On a generator's head, this piece closes the top of a round steel cover whose wall, 1,196 mm outside and 4 thick, is welded under it, while slip rings 240 across must pass through its middle when the cover is lifted. It carries brush gear on four M10 studs at radius 190 (45° and every 90°), a hood on eight M8 bolts at radius 251 (22.5° and every 45°) and a conduit clip on two M5 screws at radius 443, 28 either side of bearing 280.5°. With the hood off, cover and brush gear are lifted by it as one load of about 150 kg; people lean on its rim, the station is dry, and 50 are built a year.

The wall is welded to it and the fasteners are screwed in from above, so I want a weldable plate thick enough to tap. S235 at 10 gives the M10 studs one diameter of thread.

The plate is laser-cut and only its rim is turned. At 1,202 across it stands 3 past the wall, which makes a ledge for the weld. The upper edge is rounded to 5 where people lean, and the lower edge has a 0.5 chamfer.

The bore of 256 leaves 8 all round the slip rings. For lifting there are four M12 threads at radius 251, between the hood's bolts. They lie free once the hood is off. So stiff a load can hang on two of its four sling legs, so each eye bolt is reckoned to carry about 150·9.81/2 = 740 N, which is still little for an M12 thread in 10 of S235.

The part in OpenSCAD (millimetres):

```openscad
// Cover top.

$fn = 96;

SMALL_EDGE = 0.5;
ARM_W = 224;
COVER_R = 598;
COVER_LIP = 3;
COVER_TOP_T = 10;
COVER_EDGE = 5;
COVER_BORE_R = 128;
HOOD_BOLT_R = 251;
CONDUIT_D = 32;
CONDUIT_R = 704;
CONDUIT_A = 270 + asin((ARM_W + CONDUIT_D) / 2 / CONDUIT_R);  // the conduit's bearing: it runs down beside a 224 wide arm of the bracket under the cover
CLIP_R = 443;
CLIP_SCREW_Y = 28;
BUS_R = 190;

eps = 0.1;

function around(count, first = 0) = [for (k = [0 : count - 1]) first + 360 * k / count];

BOTH = [-1, 1];
DIAGONAL_AS = around(4, 45);
HOOD_BOLT_AS = around(8, 22.5);

// A place with x pointing outward and z up.
module upright(angle, r = 0, side = 0) {
    rotate([0, 0, angle]) translate([r, side, 0]) children();
}

module circle_of(angles, r) {
    for (a = angles) upright(a, r) children();
}

module hole(r) {
    translate([0, 0, -eps]) cylinder(r = r, h = COVER_TOP_T + 2 * eps);
}

// Ring with a rounded top rim and a chamfered bottom rim.
module plate() {
    outer = COVER_R + COVER_LIP;
    rotate_extrude($fn = 720)
        polygon(concat(
            [[COVER_BORE_R, 0], [outer - SMALL_EDGE, 0], [outer, SMALL_EDGE]],
            [for (i = [0 : 24])
                [outer - COVER_EDGE + COVER_EDGE * cos(90 * i / 24),
                 COVER_TOP_T - COVER_EDGE + COVER_EDGE * sin(90 * i / 24)]],
            [[COVER_BORE_R, COVER_TOP_T]]
        ));
}

module top() {
    difference() {
        plate();
        circle_of(HOOD_BOLT_AS, HOOD_BOLT_R) hole(8 / 2);
        circle_of(DIAGONAL_AS, BUS_R) hole(10 / 2);  // brush gear studs
        circle_of(DIAGONAL_AS, HOOD_BOLT_R) hole(12 / 2);  // for eye bolts: with hood and brushes out, the cover is lifted with its brush gear
        for (side = BOTH) upright(CONDUIT_A, CLIP_R, side * CLIP_SCREW_Y) hole(5 / 2);
    }
}

top();
```
